Design the closing plate for the top of a square steel post, 60 mm outside with a 1.5 mm wall, on which two 50 mm high beams cross at right angles. Taking the post's axis as datum, each beam is held down by two M6 screws, 21 mm either side of the axis along the beam, whose ends may project down into the post. Wind pulls a beam up with about 750 N, the post is painted and stands outdoors, and 40,000 are needed a year.

The plate has to give four screws a thread and pass their pull into the post's walls.

- **Form:** a 60 mm square of DC01 sheet steel with 2 mm corners, matching the tube's outline, so it can be welded on all round. DC01 welds readily.
- **Thickness:** 4 mm gives four pitches of M6 thread, so no separate nuts are needed. Even if one of a beam's two screws took the whole 750 N, that is little beside the several kilonewtons such a thread holds.
- **Holes:** four, 21 mm from the centre on the two beam axes. Their edges stay 4.5 mm inside the tube's wall, clear of the weld. A 5 mm vent goes through the middle.
- **Process:** blanked and pierced in a press tool. The threads are tapped after welding, so heat and spatter can't spoil them.

The model, in FreeCAD:

```python
"""Top plate."""

import FreeCAD as App
import Part
from FreeCAD import Vector

TUBE_R = 2  # corner of the frame's tubes
UPPER_W = 60
PLATE_T, PLATE_HOLE, HEAD_SCREW = 4, 5, 21  # post top plate, its vent and its threads
M6 = 6

plate = Part.makeBox(UPPER_W, UPPER_W, PLATE_T, Vector(-UPPER_W / 2, -UPPER_W / 2, 0))
upright = [e for e in plate.Edges if abs(e.Vertexes[0].Z - e.Vertexes[1].Z) > PLATE_T / 2]
plate = plate.makeFillet(TUBE_R, upright)

holes = [Part.makeCylinder(PLATE_HOLE / 2, PLATE_T + 2, Vector(0, 0, -1))]
for x, y in ((HEAD_SCREW, 0), (0, HEAD_SCREW), (-HEAD_SCREW, 0), (0, -HEAD_SCREW)):
    holes.append(Part.makeCylinder(M6 / 2, PLATE_T + 2, Vector(x, y, -1)))

result = plate.cut(holes)
Part.show(result)
```
